- Centres an optical encoder's detector board on the motor's bearing housing, and keeps bearing grease from the disc.
- Datum: motor axis and the bracket's rear face, z rearwards; seen from behind, x right, y up.
- Bracket: boss 18.4 mm, 3.8 mm high; M1.6 threads at radius 12.2, 135 and 325 degrees.
- Disc hub: turns on the axis, 6.8 mm diameter, widening to 10 mm at z 6.9.
- Detector board: underside at z 5.5, 1 mm thick, 11.1 mm centre hole. A dust cup stands on it. Both must go on at one angle only.
- M1.6 screws at (10, 6.7) and (-10, -6.7) hold them, with tips at z 2.3.
- Board pins reach down to z 4.7 at radius 13.2, 135 and 315 degrees.
- Outer cover: 25.2 mm square inside, located by this part; its screw columns, 2.6 mm radius, stand at (11.7, 11.7) and (-11.7, -11.7).
- 20,000 a year.

Posts, a key and several levels in a 25 mm part suit die casting, and zinc fills such fine detail well. Only the foot's underside, the seat for the boss and the hole in the middle are turned.

Underneath, a seat of 18.42 mm fits the boss with 0.02 mm of play. On top, an 11 mm pilot centres the board and a 12 mm shoulder supports it at z 5.5, so detector and bearing share one axis. The roof between them, 1.1 mm at its thinnest, closes off the bearing, but for an 8 mm hole that leaves 0.6 mm round the hub.

The 25 mm square foot fills the cover's opening and locates it, with two corners cut away for the screw columns. Two posts take the board screws. A lug of 1.3 x 2 mm rises through the board to z 7.5 and keys the dust cup as well. The drum stays inside 12.2 mm radius, so the board's pins hang beside it, and pockets in it take the base's own screws.

CAD program (CadQuery, mm):

```python
"""Encoder base. Sits on the bracket's boss, carries the boards, and keeps the bearing's grease from the disc."""

import math
import cadquery as cq

SIDE = 28
HALF = SIDE / 2
FLANGE_T = 5
FRAME_L = 19.5
BRACKET_T = 4.5
FRAME_Z = FLANGE_T
BRACKET_Z = FRAME_Z + FRAME_L
GASKET_Z = BRACKET_Z + BRACKET_T
DIE_DRAFT = 1.5  # outside faces of the die castings
LEAD_IN = 0.3
FIT = 0.02  # play of the encoder's spigots or a bonded seat
MOUNT_PCD = 33
MOUNT = MOUNT_PCD / 2 * math.cos(math.radians(45))
M16_SEMS = (1.6, 0.35, 3.2, 1.3, 3.4, 0.3)  # ISO 7045 head
M16 = M16_SEMS[0]
M16_CLEAR = 1.8
BOSS_D = 18.4  # centres the encoder base
BASE_SIDE, BASE_FOOT_T = 25, 2.7  # its square foot centres and clocks the cover
BASE_D, BASE_TOP_Z, BASE_ROOF = 24.4, 34.1, 1.1
BASE_BORE = 8
BASE_SCREW_R, BASE_POCKET_R = 12.2, 2
BASE_SCREW_ANGLES = (135, 325)  # not opposite, so the base goes on one way only
KEY_X = 11.15
KEY_L = 1.3
KEY_W = 2
KEY_H = 1
POST_AT = [(10, 6.7), (-10, -6.7)]
POST_D = 4.2
BOARD_PILOT_D, BOARD_SHOULDER_D, BOARD_PILOT_H = 11, 12, 0.8  # centres the detector board
BOARD_T = 1
BOARD_CORNER_R = 1.5
BOARD_NOTCH_R = 0.8
DETECTOR_BOARD_Z = 34.5
HOLDER_Z = DETECTOR_BOARD_Z + BOARD_T
COLUMN_R = 2.6
GASKET_PLAY = 0.1


def polar(radius, angle):
    return radius * math.cos(math.radians(angle)), radius * math.sin(math.radians(angle))


BASE_SCREW_AT = [polar(BASE_SCREW_R, angle) for angle in BASE_SCREW_ANGLES]


def turned(points):
    """A round piece, from the (radius, z) corners of its half section."""
    return cq.Workplane("XZ").polyline(points).close().revolve(360, (0, 0), (0, 1))


def foot_sketch():
    """Square foot, cut away at the two mounting corners about their screws."""
    radius = COLUMN_R + 2 * GASKET_PLAY
    field = MOUNT - radius + HALF
    edge = BASE_SIDE / 2 - 0.01

    def outer(v):
        return max(abs(v.Center().x), abs(v.Center().y)) > edge

    return (
        cq.Sketch()
        .rect(BASE_SIDE, BASE_SIDE)
        .push([(field, field), (-field, -field)])
        .rect(SIDE, SIDE, mode="s")
        .reset()
        .vertices()
        .filter(lambda v: v.Center().x * v.Center().y > 0 and outer(v))
        .fillet(BOARD_NOTCH_R)
        .reset()
        .vertices()
        .filter(lambda v: not outer(v) and abs(v.Center().x - v.Center().y) < 0.01)
        .fillet(radius)
        .reset()
        .vertices()
        .filter(lambda v: min(abs(v.Center().x), abs(v.Center().y)) > edge)
        .fillet(BOARD_CORNER_R)
        .reset()
    )


def base_body():
    """Foot, drum, posts, key and pilot of the encoder base as the die forms them."""
    top, board, post = BASE_TOP_Z - GASKET_Z, DETECTOR_BOARD_Z - GASKET_Z, POST_D / 2
    pilot, shoulder, end = BOARD_PILOT_D / 2, BOARD_SHOULDER_D / 2, board + BOARD_PILOT_H
    foot = cq.Workplane("XY").placeSketch(foot_sketch()).extrude(BASE_FOOT_T, taper=DIE_DRAFT)
    drum = (
        cq.Workplane("XY", origin=(0, 0, BASE_FOOT_T))
        .placeSketch(cq.Sketch().circle(BASE_D / 2).push(BASE_SCREW_AT).circle(BASE_POCKET_R, mode="s").reset())
        .extrude(top - BASE_FOOT_T, taper=DIE_DRAFT)
    )
    posts = (
        cq.Workplane("XY", origin=(0, 0, BASE_FOOT_T))
        .pushPoints(POST_AT)
        .circle(post)
        .extrude(board - BASE_FOOT_T, taper=DIE_DRAFT)
    )
    key = (
        cq.Workplane("XY", origin=(KEY_X, 0, top))
        .rect(KEY_L, KEY_W)
        .extrude(HOLDER_Z + KEY_H - BASE_TOP_Z, taper=DIE_DRAFT)
        .faces(">Z")
        .edges()
        .chamfer(LEAD_IN)
    )
    spigot = turned([(0, top), (shoulder, top), (shoulder, board), (pilot, board), (pilot, end - LEAD_IN), (pilot - LEAD_IN, end), (0, end)])
    return foot.union(drum).union(posts).union(key).union(spigot)


seat, roof = (BOSS_D + FIT) / 2, BASE_TOP_Z - BASE_ROOF - GASKET_Z
base = (
    base_body()
    .cut(turned([(0, 0), (seat + LEAD_IN, 0), (seat, LEAD_IN), (seat, roof), (0, roof)]))
    .faces(">Z")
    .workplane(origin=(0, 0, 0))
    .pushPoints([(0, 0)])
    .hole(BASE_BORE)
    .pushPoints(BASE_SCREW_AT)
    .hole(M16_CLEAR)
    .pushPoints(POST_AT)
    .hole(M16)
)

result = base
```
